The drone's flight controller senses motion, so it rides on four rubber mounts. I need the piece between them.

Datum is the centre of the controller's underside. The controller is 46 x 64 x 18 mm and weighs 85 g. It has two M4 threads, 8 mm deep, in its underside, 20 mm from the centre along its long side. The rubber mounts are 8 mm in diameter and 15 mm high, with M3 threads in their tops, and stand 28 mm from the centre in both directions. The circuit board that carries them must stay clear.

The controller is screwed on first, on the bench, and the pair is then fitted to the mounts from above. The place is dry and vibrates at rotor speed. One per aircraft, 40 a year.

A flat plate is enough here: the mounts and the controller's threads all face the same plane. I laser cut it from 2 mm 5052 sheet and tumble the edges.

It is 72 mm square with 6 mm corners. That leaves 8 mm from each mount's centre to the edge, so the 8 mm rubber is fully covered, and the controller's long side ends 4 mm inside the plate. Four 3.4 mm holes take the M3 screws from above. Their heads clear the controller's flank by about 2 mm, so they can be reached with it in place.

Two 4.5 mm holes take the controller's screws from below. An M4 x 8 engages 6 of the 8 mm of thread, and its head hangs about 2 mm into the 15 mm space over the board. There is also a 20 mm hole in the middle.

The part in CadQuery (millimetres):

```python
"""Controller deck. z = 0 is the plate's underside; the brief's datum, the controller's underside, is at z = 2. The controller's long side lies along y."""

import cadquery as cq

CLEAR = {3: 3.4, 4: 4.5, 5: 5.5, 6: 6.6, 8: 8.5}
BOARD_POST = 28
DECK = 72
DECK_T = 2
UNIT_SCREW = 20


def make_controller_deck():
    return (
        cq.Workplane("XY")
        .rect(DECK, DECK)
        .extrude(DECK_T)
        .edges("|Z")
        .fillet(6)
        .faces(">Z")
        .workplane(origin=(0, 0, DECK_T))
        .hole(2 * 10)
        .rarray(2 * BOARD_POST, 2 * BOARD_POST, 2, 2)
        .hole(CLEAR[3])
        .faces(">Z")
        .workplane(origin=(0, 0, DECK_T))
        .pushPoints([(0, -UNIT_SCREW), (0, UNIT_SCREW)])
        .hole(CLEAR[4])
    )


result = make_controller_deck()
```
